A walking toy's left leg is two shells, and this one, toward the body, rocks 7.8° each way on a 4 mm steel hip pin; positions are from that pin, with depths from the seam toward the body. A 12.7 mm acetal cam at depths 8.2 to 13.5, with a 16 mm flange at depths 6.8 to 8.2 that keeps the leg on, circles with 3 mm radius about a point 7 behind and 22 above, pressing with 83 N at mid-stroke if the foot is held, and the body's hip boss ends at depth 15.3. A second fixed 4 mm pin, 16 behind, carries a link 6 wide at depths 0.2 to 3.6 that runs down to the foot, whose 14 mm wide ankle hangs 103 below on a 3 mm pin 24 long, centred on the seam. The outer shell's bosses are at (3 ahead, 25 down), (9.5 ahead, 99.5 down), (23 behind, 61 down) and (26 behind, 94 down); the other leg's space begins 27.5 from the seam; 100,000 a year.

The cam must push the leg fore and aft but not lift it, so it runs in an upright slot 13 mm wide and 19.6 long. The plate round the slot is 2.6 mm thick. A rim deepens the bearing face to 5 mm. The round cam touches the slot's straight side along a line, so on its full length 83 N would press with up to √(83 × 1400 / (π × 5 × 6.35)) = 34 MPa, where 1400 MPa is the joint contact modulus of acetal on ABS. Nearer the ends of the stroke the same torque presses harder: with the crank 45° from mid-stroke, 83 / cos 45° = 117 N and 34 × √(117 / 83) = 40 MPa. ABS yields at about 40 MPa, but in a line contact only from about 1.7 times that, 68 MPa, so a full line would hold. As drawn there is none: the slot widens toward the body by 0.6° a side while the cam narrows by as much, so they part by 5 × tan 1.2° = 0.1 mm, and the load gathers on the rim's edge toward the seam, which can give way. The slot must be cored from the seam side, so that it widens the same way as the cam.

The hip bore is 4.15 mm. It starts 0.6 mm from the seam and is straight to depth 3, so 2.4 mm of it carries the weight; beyond that it widens slightly for draft. Its boss ends 0.2 mm short of the body's.

As the leg rocks, the second pin moves by 16 × sin 7.8° = 2.2 mm up and down inside it. A slot with 2.3 mm of travel each way lets it pass. Ribs beside the link keep it from bowing when it pushes.

Thigh, knee, calf and shin are one ABS moulding, so there is no knee joint to work loose. Screw wells face the other leg, out of sight.

CAD program (CadQuery, mm):

```python
"""Left leg inner.

X runs to the back (y in the comments) and Y up (z), from the floor below the point that the cam circles; the hip pin is at (-7, 127).
The seam is at Z = 0. Depths h are drawn upward from it, and the last step mirrors them, so the finished shell lies below the seam.
"""

import math
import cadquery as cq

WALL = 1.6
RIB = 1.2
LEAN = math.tan(math.radians(1))  # draft
BORE_LEAN = math.tan(math.radians(0.6))  # draft in wells and seats
SHUT_LEAN = math.tan(math.radians(3.5))  # draft of an opening's edge, beside which the mould's halves shut on each other
EDGE_R, ROOM_R, ROOT_R = 0.3, 1.1, WALL / 2  # the least radius of a corner, outside and in a room; the radius where two walls meet
PLAY = 0.2  # between mouldings that move
LEAD_IN = 0.5
DEEP = 42  # past the top of every shell
CLEAR_D, BOSS_D, WELL_D, POST_D = 2.5, 4.8, 5, 7.2  # clearance hole, boss, well for the head, its post
BORE_DEPTH = 15
SPIGOT, WELL_FLOOR = 1, 2.4  # a boss enters the well's post by 1; the screw's head bears 2.4 above the seam
LEG_X, HIP_Z, ANKLE_Z = 27.5, 127, 24  # the legs' seam and axes
HIP_Y, LINK_Y = -7, 9  # the leg's pins and its link's stand either side of the weight
CRANK_Z = 149
LEG_THROW = 3
LEG_NECK, LEG_NECK_H = [(-13, 116), (15.8, 116), (15.8, 133.2), (-13, 133.2)], 14.4
THIGH = [(84.8, -17.6, 16, 14.7), (96, -19, 17.5, 15.1), (110, -19, 17.5, 15.1), (122.8, -17.4, 16.4, 15.1)]
KNEE, KNEE_H = [(-11.2, 60), (13, 60), (13, 90), (-11.2, 90)], 8.1
KNEE_RIBS = ((79.2, 2.6), (71.9, 3.2))  # z, height
KNEE_CHEEK, KNEE_CHEEK_H = [(-7.5, 74), (8, 74), (8, 90), (-7.5, 90)], 11.9
CALF = [(55.3, -4, 20, 16.6), (65, -6.5, 22, 17.9), (75, -5.5, 21, 17), (87, -3, 15.6, 14.1)]
SHIN = [(4, -27, 29, 22.8), (15, -28.4, 30.4, 26.3), (30, -25.3, 28, 24.7), (44, -20, 24, 20.7),
        (57, -13, 18.6, 14.2), (67, -8.5, 15, 8.8)]
SHIN_PLATE, SHIN_PLATE_H = [(-2, 17), (20.3, 17.5), (19, 30), (16, 42.5), (12.4, 52), (-2, 52.4)], 1.4  # h, z
SHIN_BORDER = [(-2, 16.6), (21.9, 17), (20.6, 30), (17.6, 42.8), (13.9, 53.4), (-2, 53.8)]
HEM_BAND, HEM_BADGE = [(-2, 16), (19.6, 16.5), (18.4, 32.8), (-2, 33.3)], [(-2, 28.1), (4, 28.3), (4, 31.7), (-2, 31.9)]
SHIN_RIDGE = [(-12, 18), (-10, 17), (-3.5, 54), (-5.5, 54)]
HEM = [(-40, 25), (-25.5, 25.8), (-21, 22.5), (-15.5, 15.4), (-9, 9.3), (11, 9.3), (18, 15.3), (24, 22.3), (40, 23), (40, -2), (-40, -2)]
KNEE_PAD = [(46, -22, 0, 11.4), (57, -19.8, 0, 11.1), (64, -18, 0, 10), (67.6, -17, -2, 7.4), (69.4, -15.5, -5, 3)]
FIN = [(9, 0, 14, 42, 61), (17.6, 2.5, 11.5, 46, 53.5), (18.8, 3.5, 10.5, 47.5, 50.5)]  # h, from y, to y, from z, to z
KNEE_CREASE = [(6.2, 55.4), (12.5, 62), (12.5, 52), (8, 53.6)]  # h, z
LEG_SCREWS = [(-10, 102), (-16.5, 27.5), (16, 66), (19, 33)]  # y, z
FORK, FORK_H = [(0, 131), (10.4, 131), (10.4, 153), (5.5, 161.6), (0, 161.6)], (10.8, 13.4)
LEG_CAM_D, FORK_RIM_H, FORK_RIM = 12.8, 8.4, 2.4  # a rim round the fork's slot stiffens it
PIN_D = 4
PIN_PLAY = 0.15
ANKLE_PIN_D, ANKLE_PIN_L, HIP_BOSS_D, HIP_BOSS_X = 3, 24, 6.6, 12.2
HIP_LAND = 3  # the hip's bore is straight so far from the seam, where it carries the weight
LINK_T = 3.4
LINK_W = 6
LINK_EYE_D = 8
LINK_GUIDES = (45, 73, 97, 114)
ANKLE_H = 7


def both(half):
    """A symmetric outline from its right half."""
    return [*half, *((-u, v) for u, v in reversed(half) if u)]


def square(u0, u1, v0, v1):
    return [(u0, v0), (u1, v0), (u1, v1), (u0, v1)]


def slab(h0, h1):
    """All between two heights."""
    return cq.Solid.makeBox(200, 300, h1 - h0, cq.Vector(-100, -100, h0))


def outline(points, h=0.0, inset=0.0, r=0.0, least=EDGE_R):
    """A closed wire at height h, moved in by inset; its corners are rounded by r, and keep the least radius as they move in."""
    area = sum(a[0] * b[1] - b[0] * a[1] for a, b in zip(points, [*points[1:], points[0]]))
    points = [cq.Vector(u, v, h) for u, v in (points if area > 0 else points[::-1])]
    ways = [((p - points[k - 1]).normalized(), (points[(k + 1) % len(points)] - p).normalized()) for k, p in enumerate(points)]
    corners = [(p + cq.Vector(-(a + b).y, (a + b).x, 0) * (inset / (1 + a.dot(b))), a, b)
               for p, (a, b) in zip(points, ways) if a.dot(b) < 1 - 1e-9]
    if not r:
        return cq.Wire.makePolygon([p for p, _, _ in corners], close=True)
    arcs = []
    for k, (p, a, b) in enumerate(corners):
        half = math.acos(a.dot(b)) / 2
        room = 0.45 * min((p - corners[k - 1][0]).Length, (p - corners[(k + 1) % len(corners)][0]).Length)
        run = min(max(r - math.copysign(1, a.cross(b).z) * inset, least) * math.tan(half), room)
        arcs.append((p - a * run, p + (b - a).normalized() * (run * math.tan(half / 2)), p + b * run))
    return cq.Wire.assembleEdges([edge for k, arc in enumerate(arcs)
                                  for edge in (cq.Edge.makeLine(arcs[k - 1][2], arc[0]), cq.Edge.makeThreePointArc(*arc))])


def prism(points, h0, h1, inset=0.0, r=0.0, lean=LEAN, true_at=0.0, bevel=0.0, least=EDGE_R):
    """An outline raised from h0 to h1 with draft; it has its sizes at the height true_at."""
    levels = [(h0, 0), (h1 - bevel, 0), (h1, bevel)] if bevel else [(h0, 0), (h1, 0)]
    return cq.Solid.makeLoft([outline(points, h, inset + more + lean * (h - true_at), r, least) for h, more in levels], True)


def block(levels, wall=0.0, r=0.0):
    """A faceted block through outlines (h, points); with wall, the room in it."""
    solid = cq.Solid.makeLoft([outline(points, h, 1.15 * wall, r) for h, points in levels], True)
    return solid.intersect(slab(levels[0][0] - 1, levels[-1][0] - wall)) if wall else solid


def opening(u0, u1, v0, v1, h0, h1):
    """A square notch with its sizes at h1. The low side lies along a wall and has that wall's draft; the mould shuts off on the others."""
    low, shut = BORE_LEAN * (h1 - h0), SHUT_LEAN * (h1 - h0)
    return block([(h0, square(u0 - shut, u1 + shut, v0 - low, v1 + shut)), (h1, square(u0, u1, v0, v1))])


def pin(at, d, h0, h1, lean=0.0):
    """A round pin, d across at h0; it narrows upward by lean."""
    base, up = cq.Vector(*at, h0), cq.Vector(0, 0, 1)
    if lean:
        return cq.Solid.makeCone(d / 2, d / 2 - lean * (h1 - h0), h1 - h0, base, up)
    return cq.Solid.makeCylinder(d / 2, h1 - h0, base, up)


def bore(at, d, mouth, floor):
    """A cored hole, d across at its mouth, with draft toward its floor."""
    return pin(at, d + 6 * BORE_LEAN, mouth - 3, floor, BORE_LEAN)


def lead_in(at, d, mouth, way=1):
    """The chamfer at the mouth of a bore that runs up (way 1) or down (way -1) from there."""
    return cq.Solid.makeCone(d / 2 + LEAD_IN + 0.1, d / 2 - 0.1, LEAD_IN + 0.2, cq.Vector(*at, mouth - 0.1 * way), cq.Vector(0, 0, way))


def slot(at, d, length, h0, h1, lean=0.0):
    """A slot with round ends that runs from at toward +v."""
    def ring(h):
        r, (u, v) = d / 2 - lean * (h - h0), at
        a, b, c = (cq.Vector(u - r, v, h), cq.Vector(u, v - r, h), cq.Vector(u + r, v, h))
        e, f, g = (cq.Vector(u + r, v + length, h), cq.Vector(u, v + length + r, h), cq.Vector(u - r, v + length, h))
        return cq.Wire.assembleEdges([cq.Edge.makeThreePointArc(a, b, c), cq.Edge.makeLine(c, e),
                                      cq.Edge.makeThreePointArc(e, f, g), cq.Edge.makeLine(g, a)])
    return cq.Solid.makeLoft([ring(h0), ring(h1)], True)


def eased(room, mouth=0.0):
    """Rounds the sharp edges of a room, in which its walls meet, but for those at its mouth."""
    room, normals = room.Solids()[0], {}
    for face in room.Faces():
        for edge in face.Edges():
            normals.setdefault(edge, []).append(face.normalAt(edge.positionAt(0.5)))
    return room.fillet(ROOT_R, [edge for edge, sides in normals.items()
                                if abs(edge.positionAt(0.5).z - mouth) > 0.4
                                and math.degrees(sides[0].getAngle(sides[-1])) > 45])


def arch(v, u0, u1, top, full, base, tilt):
    """A section across v: one smooth curve from u0 over top to u1; full 0 is an ellipse, 1 nearly square."""
    mid, half, rise = (u0 + u1) / 2, (u1 - u0) / 2, top - base
    side = [(half, 0), (half - 1.3 * LEAN * rise, rise * (0.8 + 0.267 * full)),
            (half * (0.4 + 0.7 * full) - LEAN * rise, rise * (1.2 - 0.133 * full))]
    poles = [cq.Vector(mid + u, v + tilt * (base + h), base + h) for u, h in (*side, *((-u, h) for u, h in reversed(side)))]
    return cq.Wire.assembleEdges([cq.Edge.makeBezier(poles), cq.Edge.makeLine(poles[-1], poles[0])])


def body(rows, full, wall=0.0, ruled=False, tilts=(1.5 * LEAN, -1.5 * LEAN)):
    """Half a sculpted body through rows (v, u0, u1, h), flat on the seam; with wall, the room in it."""
    wires, last = [], len(rows) - 1
    for k, (v, u0, u1, h) in enumerate(rows):
        a, b = rows[max(k - 1, 0)], rows[min(k + 1, last)]
        w0, w1, wh = (wall * math.hypot(1, (b[i] - a[i]) / (b[0] - a[0])) for i in (1, 2, 3))
        end = {0: 1, last: -1}.get(k, 0)
        wires.append(arch(v + end * wall, u0 + w0, u1 - w1, h - wh, full, -0.6, {1: tilts[0], -1: tilts[1], 0: 0}[end]))
    return cq.Solid.makeLoft(wires, ruled).intersect(slab(-0.3 if wall > 0 else 0, DEEP))


def shin(wall=0.0):
    return body(SHIN, 0.25, wall)


def from_front(points):
    """All in front of the leg's axis inside an outline (h, z)."""
    return cq.Workplane("ZY").polyline(points).close().extrude(DEEP).val()


def together(shapes):
    return cq.Workplane("XY").newObject(shapes)


skin = []  # outer bodies and reliefs
dents = []  # wells, windows and grooves, open to the outside
room = []  # what is hollowed out from the seam
ribs = []  # ribs and bosses that stand in the room
notches = []  # openings and bores, open toward the seam

# Thigh, ribbed knee, calf and flared shin in one
for wall, bodies in ((0, skin), (WALL, room)):
    base, least = (-0.3, ROOM_R) if wall else (0, EDGE_R)
    neck = body([(z, LEG_NECK[0][0], LEG_NECK[1][0], LEG_NECK_H) for z in (LEG_NECK[0][1], LEG_NECK[2][1])], 0.6, wall)
    joint = [body(THIGH, 0.42, wall, tilts=(0.15, -1.5 * LEAN)),
             prism(KNEE, base, KNEE_H - wall, wall, r=1, bevel=0 if wall else 0.7, least=least),
             prism(KNEE_CHEEK, base, KNEE_CHEEK_H - wall, wall, r=2, bevel=0 if wall else 0.9, least=least),
             body(CALF, 0.3, wall)]
    bodies += [neck, *(map(eased, joint) if wall else joint), shin(wall),
               body(KNEE_PAD[:-1] if wall else KNEE_PAD, 0.45, wall, ruled=bool(wall)),
               block([(h, square(*sizes)) for h, *sizes in (FIN[:2] if wall else FIN)], 1.3 * bool(wall), r=1.5)]
for z, high in KNEE_RIBS:
    rib = [(KNEE[0][0] + 0.5, z - high), (KNEE[0][0] + 0.5, z + high), (KNEE[0][0] - 1.7, z + high / 4),
           (KNEE[0][0] - 1.7, z - high / 4)]
    skin.append(prism(rib, 0, KNEE_H - 0.9, r=1))

skin.append(pin(LEG_SCREWS[1], POST_D + 0.8, 8, DEEP, LEAN).intersect(shin(-SHIN_PLATE_H - 0.7)))  # a rim round the well
dents.append(from_front(KNEE_CREASE).cut(body(KNEE_PAD, 0.45, 0.4), shin(-SHIN_PLATE_H - 0.1)))
skin += [from_front(points).intersect(shin(-rise))
         for points, rise in ((SHIN_BORDER, SHIN_PLATE_H / 2), (SHIN_PLATE, SHIN_PLATE_H),
                              (HEM_BAND, SHIN_PLATE_H + 0.5), (HEM_BADGE, SHIN_PLATE_H + 0.9))]
skin.append(prism(SHIN_RIDGE, 0, DEEP, r=0.8, true_at=22).intersect(shin(-0.7)))
notches.append(prism(HEM, -1, DEEP - 5, r=4, lean=SHUT_LEAN, true_at=12))

# This shell has the wells for the screws' heads
for at in LEG_SCREWS:
    ribs.append(pin(at, POST_D, -2, DEEP, -BORE_LEAN).cut(pin(at, BOSS_D + PLAY, -3, SPIGOT)))
    dents.append(pin(at, WELL_D, WELL_FLOOR, DEEP, -BORE_LEAN).fuse(pin(at, CLEAR_D, SPIGOT - 0.3, WELL_FLOOR)))

# The ankle's boss; above the height step its bore narrows, as a stop for the pin
ankle, hip = (HIP_Y, ANKLE_Z), (HIP_Y, HIP_Z)
ankle_d, mouth, step = ANKLE_PIN_D + PIN_PLAY, ANKLE_H + PLAY, ANKLE_PIN_L / 2 + 2 * PLAY
ribs.append(pin(ankle, 6, mouth, DEEP, -BORE_LEAN).cut(bore(ankle, ankle_d, mouth, step),
                                                       bore(ankle, 0.7 * ankle_d, step, step + BORE_DEPTH)))
notches.append(lead_in(ankle, ankle_d, mouth))

for z in LINK_GUIDES:  # they keep the link from buckling either way, and its eye in line with its pin
    ribs.append(prism(square(LINK_Y - LINK_W / 2 - 2.4, 30, z, z + RIB), PLAY, DEEP, lean=-BORE_LEAN, true_at=PLAY))

# the way for the link and its pin, the hip's bearing, and the fork for the crank
notches.append(prism(square(LINK_Y - LINK_W / 2 - 0.3, LINK_Y + LINK_W / 2 + 0.15, LINK_GUIDES[0] - 1, LINK_GUIDES[-1] + 3), -1,
                     LINK_T + 2 * PLAY, true_at=LINK_T))
notches.append(prism(square(LINK_Y - LINK_EYE_D / 2, LINK_Y + LINK_EYE_D / 2, HIP_Z, HIP_Z + 8), -1, LINK_T + 2 * PLAY,
                     lean=SHUT_LEAN, true_at=LINK_T))
face, foot, length = LEG_X - HIP_BOSS_X - PLAY, (0, CRANK_Z - LEG_THROW - 0.3), 2 * LEG_THROW + 0.6
ribs.append(pin(hip, HIP_BOSS_D + 0.4, 0.6, DEEP, -BORE_LEAN))
skin += [pin(hip, HIP_BOSS_D + 0.6, FORK_H[0], face, BORE_LEAN), prism(both(FORK), 0, FORK_H[1], r=1.5, true_at=FORK_H[1])]
rim = slot(foot, LEG_CAM_D + 2 * FORK_RIM, length, FORK_RIM_H, FORK_H[0] + 1, -BORE_LEAN)
under = opening(-FORK[1][0] - 0.2, FORK[1][0] + 0.2, LEG_NECK[2][1] - 0.4, FORK[-1][1] + 1, -1, FORK_H[0])
stroke, roof = (LINK_Y - 0.1, HIP_Z - 2.3), LEG_NECK_H - 3
notches += [under.cut(rim), pin(hip, PIN_D + PIN_PLAY, 0, HIP_LAND + 0.3), slot(stroke, PIN_D + 0.9, 4.6, -1, roof, BORE_LEAN)]
dents += [slot(foot, LEG_CAM_D + PLAY, length, FORK_RIM_H - 0.5, DEEP, -BORE_LEAN),
          pin(hip, PIN_D + PIN_PLAY + 0.02, HIP_LAND, face + 0.5, -BORE_LEAN), lead_in(hip, PIN_D + 0.4, face, -1),
          slot(stroke, PIN_D + 0.8, 4.6, roof - 2, LEG_NECK_H + 1, -BORE_LEAN)]

# The shell: its skin, less its dents and its hollow
hollow = together(room).combine().cut(together(ribs)).union(together(notches))
shell = together(skin).combine().cut(together(dents)).cut(hollow)

result = shell.mirror("XY")
```
